A model car's steering rod is pulled by an arm on the servo's output shaft. Design that arm. Datum: the shaft's end, z up.

- Spline: 25 V teeth, 5.9 mm over the crests and 5.35 mm at the roots, 3.4 mm long down from the datum, with a 0.3 mm chamfer at the top. The arm must sit without play.
- At neutral one crest points along the case, toward its cable end, and the arm stands square to it, 90° clockwise from that crest as seen from above.
- Shaft thread M3, 5.8 mm deep. The screw is 6 mm long with a head 5.6 × 2.4 mm, which may not stand proud.
- The servo's case lies 4.2 mm below the datum.
- Rod or ball stud: 1.5 mm holes, at a choice of levers from about 14 to 24 mm.
- 3.19 N·m at stall, or 134 N at the longest lever.
- Outdoors, with mud and knocks. 5,000 a year.

Twenty-five fine V teeth inside a blind-looking hub are slow to cut but come free from a mould, so the horn is injection moulded. PA6-GF30 is stiff enough for the arm and yields a little on the spline, which lets the socket be 0.03 mm tight.

The hub is 9.4 mm across and reaches 3.6 mm down, 0.6 mm clear of the case. At stall its teeth shear at about 25 MPa over 2.7 mm of full engagement.

The arm is 2.3 mm thick and tapers toward the tip. Just beyond the raised head it is 11.4 mm wide, and 134 N × 15.3 mm gives 41 MPa there. Four holes, from 14.5 to 23.8 mm, give the levers.

The head is raised 1.1 mm so that the screw sinks in flush and still clamps 1 mm of material over the shaft. The outer walls of arm and hub have 1° of draft, and a 0.6 mm fillet joins hub and arm.

The part in CadQuery (millimetres):

```python
"""Horn. The arm lies along +X, with its underside on z = 0, where the spline ends."""

from math import asin, cos, degrees, radians, sin
import cadquery as cq

LEAD_IN = 0.3
M16, M2, M3 = 1.6, 2, 3
CLEAR = {M16: 1.8, M2: 2.2, M3: 3.2}
SPLINE_TEETH = 25
SPLINE_D = 5.9
SPLINE_ROOT_D = 5.35
SPLINE_LAND = 0.1
HORN_PRESS = 0.03
FLOAT = 0.05
HORN_STEP = 1.1
HORN_T = 2.3
HORN_HEAD_R = 6.7
HORN_TIP_R = 3.8
HORN_REACH = 27.9
HORN_STEP_AT = 8.5
HORN_HOLES, HORN_FIRST_HOLE, HORN_HOLE_PITCH, HORN_HOLE_D = 4, 14.5, 3.1, 1.5
HORN_HUB_D, HORN_HUB_L, HORN_RECESS_D, HORN_RECESS_DEPTH, HORN_MOUTH_D = 9.4, 3.6, 6.3, 2.4, 8.4
HORN_EDGE_R, HORN_ROOT_R, HORN_SLOPE, DRAFT = 0.2, 0.6, 38, 1
HORN_NEUTRAL = -90  # square to the case


def polar(d, angle):
    return d / 2 * cos(radians(angle)), d / 2 * sin(radians(angle))


def spline_corners(tight=0):
    """The V teeth of the 25T spline, four corners to a flute; a crest lies on +X."""
    outer, inner, step = SPLINE_D - tight, SPLINE_ROOT_D - tight, 360 / SPLINE_TEETH
    crest, root = degrees(SPLINE_LAND / SPLINE_D), degrees(SPLINE_LAND / SPLINE_ROOT_D)
    flute = [(outer, crest), (inner, step / 2 - root), (inner, step / 2 + root), (outer, step - crest)]
    return [polar(d, k * step + angle) for k in range(SPLINE_TEETH) for d, angle in flute]


top = HORN_T + HORN_STEP

# Head and tip, joined by their common tangents
tip_x = HORN_REACH - HORN_TIP_R
lean = asin((HORN_HEAD_R - HORN_TIP_R) / tip_x)
head_x, head_y = HORN_HEAD_R * sin(lean), HORN_HEAD_R * cos(lean)
end_x, end_y = tip_x + HORN_TIP_R * sin(lean), HORN_TIP_R * cos(lean)
arm = (
    cq.Workplane("XY")
    .moveTo(head_x, head_y)
    .threePointArc((-HORN_HEAD_R, 0), (head_x, -head_y))
    .lineTo(end_x, -end_y)
    .threePointArc((HORN_REACH, 0), (end_x, end_y))
    .close()
    .extrude(HORN_T, taper=DRAFT)
    .faces(">Z")
    .edges()
    .fillet(HORN_EDGE_R)
)

# Raised head: the arm's outline as far as the step, sloped all round
raised_r = HORN_HEAD_R - HORN_EDGE_R - FLOAT
raised_x, raised_y = raised_r * sin(lean), raised_r * cos(lean)
step_y = (raised_r - HORN_STEP_AT * sin(lean)) / cos(lean)
raised = (
    cq.Workplane("XY", origin=(0, 0, HORN_T))
    .moveTo(HORN_STEP_AT, step_y)
    .lineTo(raised_x, raised_y)
    .threePointArc((-raised_r, 0), (raised_x, -raised_y))
    .lineTo(HORN_STEP_AT, -step_y)
    .close()
    .extrude(HORN_STEP, taper=HORN_SLOPE)
)

# Hub, drafted downwards
hub = cq.Workplane("YX").circle(HORN_HUB_D / 2).extrude(HORN_HUB_L, taper=DRAFT)
horn = (
    arm.union(raised)
    .union(hub)
    .edges("%CIRCLE")
    .edges(cq.selectors.NearestToPointSelector((0, 0, 0)))
    .fillet(HORN_ROOT_R)
)

# Socket for the 25T spline, with a lead-in
socket = (
    cq.Workplane("XY")
    .polyline(spline_corners(HORN_PRESS))
    .close()
    .extrude(-HORN_HUB_L)
    .rotate((0, 0, 0), (0, 0, 1), -HORN_NEUTRAL)
)
lead_in = cq.Solid.makeCone(
    SPLINE_D / 2 + LEAD_IN, SPLINE_D / 2 - LEAD_IN, 2 * LEAD_IN, pnt=cq.Vector(0, 0, -HORN_HUB_L)
)
horn = horn.cut(socket).cut(cq.Workplane(obj=lead_in))

# Screw recess and holes
horn = (
    horn.copyWorkplane(cq.Workplane("XY", origin=(0, 0, top)))
    .pushPoints([(0, 0)])
    .cskHole(HORN_RECESS_D, HORN_MOUTH_D, 90, depth=HORN_RECESS_DEPTH)
    .pushPoints([(0, 0)])
    .hole(CLEAR[M3])
    .pushPoints([(HORN_FIRST_HOLE + k * HORN_HOLE_PITCH, 0) for k in range(HORN_HOLES)])
    .hole(HORN_HOLE_D)
)

result = horn
```
